Under the camera nose of a drone that flies in 200 °C air, an opening has to be closed once the nose's inner frame is in place. Taking the body's centre line and the level joint face as datum, the hood above is 89 mm wide outside and hollow from x = -32 to 37.5 mm; the front panels start at y = -185, with tongues that reach 3 mm back just over the joint face, and the body ends at y = -118. A frame foot, x -8 to 12 and y -176 to -156, is bonded down on the joint face, and a camera bracket at y = -160 to -157 ends 2 mm above it; the bracket, x -30 to 35.5, slides in from behind once the part is bonded. For service the hood lifts off with the part, past the body's lower half, and sealant fills the joint between them. The part bears its own weight and must find its place sideways without a jig, 100 times a year.

It is a lid against heat, so it is a plain slab of polyimide aerogel foam, cast and painted white, 66.7 mm long and 11 mm thick. Its sides carry the hood's outline downward with 1° of draft, and the long lower edges are rounded to 3 mm. Its rear face lies at y = -118.3, 0.3 mm in front of the body's lower half. At y = -118 it would touch, with no play to slide past and no room for the sealant.

The top stays flat for the bond to hood and frame foot. Two keys, 6 mm wide and 1.5 mm high, stand just inside the hood's side walls with 0.3 mm of play, and centre the slab while the adhesive sets. They run from y = -154 to -122, behind the frame foot, and are low enough for the camera bracket to slide in over them with 0.5 mm to spare.

Screws would tear out of the foam and lead heat inward, so there are none.

The model, in build123d:

```python
"""Chin. The joint face lies on z = 44, and the nose points to -y."""

import math
from functools import cache
from build123d import *

SEAM = 44  # height of the joint face
DRAFT = 1
GAP = 0.3  # between castings
BODY_PLAN = ((71, 76), (54, 118))
NOSE_HALF, NOSE_FRONT, NOSE_BOTTOM, NOSE_EDGE = 44.5, -196, 33, 3
NOSE_TOP_ROOT = 124
NOSE_TOP_FRONT = 121
PANEL = 11
NOSE_JOINT = NOSE_FRONT + PANEL
TUNNEL_X = (-32, 37.5)
BRACKET_Y = -160


def both_sides(half):
    return [*half, *((-u, v) for u, v in reversed(half))]


def drafted(sketch, z, height, taper=DRAFT):
    """A plan raised from z, or hung from it if height is negative, that narrows as it goes."""
    with BuildPart() as prism:
        extrude(sketch, abs(height), dir=(0, 0, 1), taper=taper)
    return Pos(0, 0, z) * (prism.part if height > 0 else prism.part.mirror(Plane.XY))


def pad(x0, x1, y0, y1, radius):
    with BuildSketch() as outline:
        with Locations(((x0 + x1) / 2, (y0 + y1) / 2)):
            RectangleRounded(x1 - x0, y1 - y0, radius)
    return outline.sketch


@cache
def nose_skin():
    """Hood and chin as one."""
    lean = math.tan(math.radians(DRAFT))
    top, root = NOSE_TOP_ROOT + 2, -BODY_PLAN[1][1]
    slope = (NOSE_TOP_ROOT - NOSE_TOP_FRONT) / (root - NOSE_JOINT)
    with BuildPart() as nose:
        with BuildSketch(Plane.YZ):
            Polygon((NOSE_JOINT, NOSE_BOTTOM), (root + 4, NOSE_BOTTOM), (root + 4, NOSE_TOP_ROOT + 4 * slope), (NOSE_JOINT, NOSE_TOP_FRONT), align=None)
        extrude(amount=NOSE_HALF + 1, both=True)
        with BuildSketch(Plane.XZ):
            Polygon(*both_sides([(NOSE_HALF - lean * (SEAM - NOSE_BOTTOM + 1), NOSE_BOTTOM - 1), (NOSE_HALF, SEAM), (NOSE_HALF - lean * (top - SEAM), top)]), align=None)
        extrude(amount=1 - NOSE_FRONT, mode=Mode.INTERSECT)
        fillet([e for e in nose.edges() if e.length > 50 and abs(e.tangent_at().Y) > 0.9 and abs(e.center().Z - SEAM) > 1], NOSE_EDGE)
    return nose.part


with BuildPart() as chin:
    add(nose_skin())
    split(bisect_by=Plane.XY.offset(SEAM), keep=Keep.BOTTOM)
    split(bisect_by=Plane.XZ.offset(BODY_PLAN[1][1] + GAP))  # slides past the body's lower half, with room for sealant
    for x in (TUNNEL_X[0] + GAP, TUNNEL_X[1] - GAP - 6):  # keys that locate it in the hood
        add(drafted(pad(x, x + 6, BRACKET_Y + 6, -BODY_PLAN[1][1] - 4, 2), SEAM, 1.5))

result = chin.part
```
